At each end of two belt-driven slides, something must hold a rubber buffer in the carriage's way.

Take the bed's top face as height 0, and the buffer's mounting face as length 0, counted away from the carriage. The buffer is 20 mm across with an M6 stud 16 mm long, and its axis is at height 26.5. The 12 mm bed has one 6.6 mm hole, at length 7 and directly under the buffer's axis. A rail ends 1 mm in front of the mounting face, and the bed's edge is 10.5 mm to one side of the axis.

Worst blow: a 17 kg table at 500 mm/s with its motor still pushing, about 730 N along the axis. Dry indoor use. We build 400 a year.

A blow of 730 N at 26.5 mm height tries to tip the block over its rear edge, so the distance from the screw to that edge matters most. I make the block 16 mm long. The screw then has a lever of 9 mm and sees 730 × 26.5/9 = 2,150 N, which an M6 screw in aluminium holds well.

The 16 mm also gives the buffer's stud thread over its whole length. The width is 18 mm, which stays 1.5 mm inside the bed's edge, and the height of 36 mm leaves metal above the stud.

Both threads lie in the same upright plane, so the blow doesn't twist the block round its one screw. The foot's thread is 12 mm deep and its drill stops short of the cross hole.

It is milled from 6061-T6 bar in two set-ups, with the foot's hole drilled in a jig, then tumbled and anodised.

The model, in build123d:

```python
"""Stop block."""

from build123d import *

BUFFER_Z = 26.5
STOP_SIZE = (16, 18, 36)
STOP_SCREW = 7
THREAD = {3: 0.5, 4: 0.7, 5: 0.8, 6: 1, 8: 1.25}
CLEAR = {3: 3.4, 4: 4.5, 5: 5.5, 6: 6.6, 8: 9}
COUNTERBORE = {3: 6, 4: 8, 5: 10, 6: 11}
COUNTERSINK = {3: 6.8, 4: 9}
LEAD_IN = 0.5
UP = (0, 0, 1)
RIGHT = (1, 0, 0)
CUT = Mode.SUBTRACT
STANDING = (Align.CENTER, Align.CENTER, Align.MIN)


def both(v):
    return (-v, v)


def mid(pair):
    return (pair[0] + pair[1]) / 2


def at(point, way=UP, x=None):
    return Location(Plane(origin=point, z_dir=way, x_dir=x))


def block(xs, ys, zs, mode=Mode.ADD):
    with Locations((mid(xs), mid(ys), mid(zs))):
        Box(*(abs(b - a) for a, b in (xs, ys, zs)), mode=mode)


def hole(kind, size, points, way, depth, blind=False, sink=0, pitch=None):
    """Holes from the points along way. plain, reamed, seat and groove take a diameter; clear, countersunk and tapped a thread size."""
    d = CLEAR[size] if kind in ("clear", "countersunk") else size
    with Locations(*[at(p, way) for p in points]):
        if depth:
            Cylinder(d / 2, depth, align=STANDING, mode=CUT)
        if sink:
            Cylinder(COUNTERBORE[size] / 2, sink, align=STANDING, mode=CUT)
        if kind in ("countersunk", "seat", "reamed"):
            mouth = COUNTERSINK[size] if kind == "countersunk" else d + 2 * LEAD_IN
            Cone(mouth / 2, d / 2, (mouth - d) / 2, align=STANDING, mode=CUT)
        if blind and kind == "tapped":
            Cylinder((size - THREAD[size]) / 2, depth + 3 * THREAD[size], align=STANDING, mode=CUT)


length, width, height = STOP_SIZE
with BuildPart() as part:
    block((0, length), both(width / 2), (0, height))
    hole("tapped", 6, [(0, 0, BUFFER_Z)], RIGHT, length)
    hole("tapped", 6, [(STOP_SCREW, 0, 0)], UP, 12, blind=True)

result = part.part
```
